- Shuts the open ends of square tubes in a machine's welded cage, so that water and dirt can't collect inside.
- The tubes are mild steel, 40 x 40 x 3 mm. Their bore is 34 mm square, with corners of 1 mm radius. Datum: the tube's sawn end.
- On six upright posts the sheet roof lies directly on the tube's end, so neither the part nor whatever holds it may stand proud of the datum.
- No load beyond handling.
- The cage is coated after all its parts are on. It stands indoors, near water lines.
- Twelve ends in each machine, at 60 machines a year: 720 pieces.

A plate laid over the tube's end would be the simplest lid, but it would lift the roof off the posts. The cap therefore goes inside the bore.

It is a plain square of 32.6 mm with corners of 4. That leaves 0.7 a side in a bore of exactly 34, and the gap is narrow enough for a weld to close. Where the bore's corners are as sharp as 1 to 2, it leaves some 2 there, so the tacks go into the corners and fill them before the sides are welded; a magnet holds the cap while it is tacked.

A closer cap, 33.8 square with corners of 1, won't go into much of the tube that is sold. With 0.5 off the outside and 10% on the wall, the bore is only 39.5 - 2 x 3.3 = 32.9, or 0.9 less than such a cap, and the corners inside are mostly rounded to 2 to 4, not 1. At 32.6 the cap still has 0.15 a side there. The tube's inner seam must be filed flat where the cap sits, over the first 8 from the end.

The plate is 4 thick and sits 4 below the tube's end. That step gives the weld a corner to lie in, between the cap's face and the tube's wall, and keeps the bead under the roof without grinding.

Mild steel S235 matches the tube, welds to it and takes the same coat. Laser cutting gives the close outline directly, with no tool to pay for at 720 a year.

The part in build123d (millimetres):

```python
"""Tube cap."""

from build123d import *

TUBE, TUBE_WALL = 40, 3
LUG_T = 4
TUBE_CAP_GAP, TUBE_CAP_R = 0.7, 4  # let the cap into the tightest tube


def outline(*points):
    """A face through the points; a third number rounds that corner."""
    face = Face(Wire.make_polygon([p[:2] for p in points]))
    for x, y, radius in (p for p in points if len(p) > 2):
        face = face.fillet_2d(radius, [face.vertices().sort_by_distance((x, y, 0))[0]])
    return face


def prism(face, start, end, plane=Plane.XY, mode=Mode.ADD):
    """Sketches a face on a plane, and extrudes it from start to end along the plane's normal."""
    with BuildPart() as feature:
        with BuildSketch(plane.offset(start)):
            add(face)
        extrude(amount=end - start, dir=plane.z_dir)
    add(feature.part, mode=mode)


def oblong(u0, u1, v0, v1, radius=0):
    return outline(*[(u, v, radius) if radius else (u, v) for u, v in ((u0, v0), (u1, v0), (u1, v1), (u0, v1))])


def slab(w, h, z0, z1, radius=0, mode=Mode.ADD):
    prism(oblong(-w / 2, w / 2, -h / 2, h / 2, radius), z0, z1, mode=mode)


width = TUBE - 2 * (TUBE_WALL + TUBE_CAP_GAP)
with BuildPart() as cap:
    slab(width, width, -2 * LUG_T, -LUG_T, TUBE_CAP_R)

result = cap.part
```
